Four battery cells stand one behind the other in a steel tray and must be kept apart, cushioned and pressed.

- Each cell is 173.9 wide, 71.7 thick and 204.6 high, with its poles on top.
- Stiff plates in front and behind are held 297.8 apart by a band round the tray.
- The stack should be pressed with about 3 kN. It must absorb 2 mm of tolerance, and 4 mm of swelling over the cells' life.
- The tray's floor lies 3 below the cells. No cell may touch it.
- The tray's side lips stand 183 apart.
- The stack is put together on a bench and lowered in as one.
- The material must not feed a fire. 2,400 modules a year.

Four cells take 286.8 of the 297.8, which leaves 11 for five layers: before, between and behind the cells. Foam 3 thick is squeezed to 2.2 there. On a cell's face of 174 x 205, 3 kN is 0.084 MPa, which suits a flame-retardant microcellular foam. Force and swelling are to be tested.

Five loose leaves and four floor pads would be nine things to lose on the bench. I cut one strip that winds between the cells, passing round alternate sides, with a flap folded under each cell. The strip is 180 wide over its folds, so it clears the side lips. The flaps are 3 thick and 68 long, and fill the gap to the tray's floor. The cells' tops stay free for the poles.

The blank is laser-cut flat from sheet and folded over a form, so a change of cell needs no new cutting die.

CAD program (CadQuery, mm):

```python
"""Cell separator. One strip of foam that winds between the cells, with a flap under each. It is drawn at its free thickness."""

import cadquery as cq

RELIEF = 0.5  # corner notches reach past the bend zone
MODULE_DROP = 88
TRAY_T = 2
TRAY_Y = 72
CELL_T = 71.7
CELL_H = 204.6
CELLS = 4
END_T = 15
FOAM_T, FOAM_W, FOAM_FLAP = 3, 180, 68  # before, between, behind and under the cells
CELL_GAP = 2.2  # squeezed so, the five leaves press with 3 kN, and take up 2 of tolerance and 4 of swelling
TRAY_FLOOR, CELL_PITCH = MODULE_DROP + TRAY_T, CELL_T + CELL_GAP
CELL_Z, STACK_Y = TRAY_FLOOR + FOAM_T, TRAY_Y + TRAY_T + END_T
LEAF_YS = [STACK_Y + CELL_GAP / 2 + CELL_PITCH * k for k in range(CELLS + 1)]


def flat(size, t):
    """What is left of an outside size between two bends and their reliefs."""
    return size - 4 * t - 2 * RELIEF


low = CELL_Z + FOAM_T + RELIEF
height = CELL_Z + CELL_H - low
turns = [
    ((-1) ** k * (FOAM_W - FOAM_T) / 2, y + CELL_PITCH / 2)
    for k, y in enumerate(LEAF_YS[:-1], 1)
]

# the leaves, joined by a turn at alternate ends
separator = (
    cq.Workplane("XY", origin=(0, 0, low))
    .pushPoints([(0, y) for y in LEAF_YS])
    .rect(FOAM_W - FOAM_T, FOAM_T)
    .extrude(height)
    .union(
        cq.Workplane("XY", origin=(0, 0, low))
        .pushPoints(turns)
        .rect(FOAM_T, CELL_PITCH + FOAM_T)
        .extrude(height)
    )
)

# bends, one thickness inside and two outside
separator = (
    separator.edges("|Z")
    .filter(lambda e: abs(e.Center().x) < FOAM_W / 2 - FOAM_T + 0.1)
    .fillet(FOAM_T)
)
separator = separator.edges("|Z and (<X or >X)").fillet(2 * FOAM_T)

# a flap under each cell
for y in LEAF_YS[1:]:
    flap = (
        cq.Workplane("YZ")
        .moveTo(y + FOAM_T / 2, low)
        .lineTo(y + FOAM_T / 2, TRAY_FLOOR + 2 * FOAM_T)
        .tangentArcPoint((-2 * FOAM_T, -2 * FOAM_T))
        .lineTo(y - FOAM_FLAP, TRAY_FLOOR)
        .lineTo(y - FOAM_FLAP, CELL_Z)
        .lineTo(y - 1.5 * FOAM_T, CELL_Z)
        .tangentArcPoint((FOAM_T, FOAM_T))
        .lineTo(y - FOAM_T / 2, low)
        .close()
        .extrude(flat(FOAM_W, FOAM_T) / 2, both=True)
    )
    separator = separator.union(flap)

result = separator
```
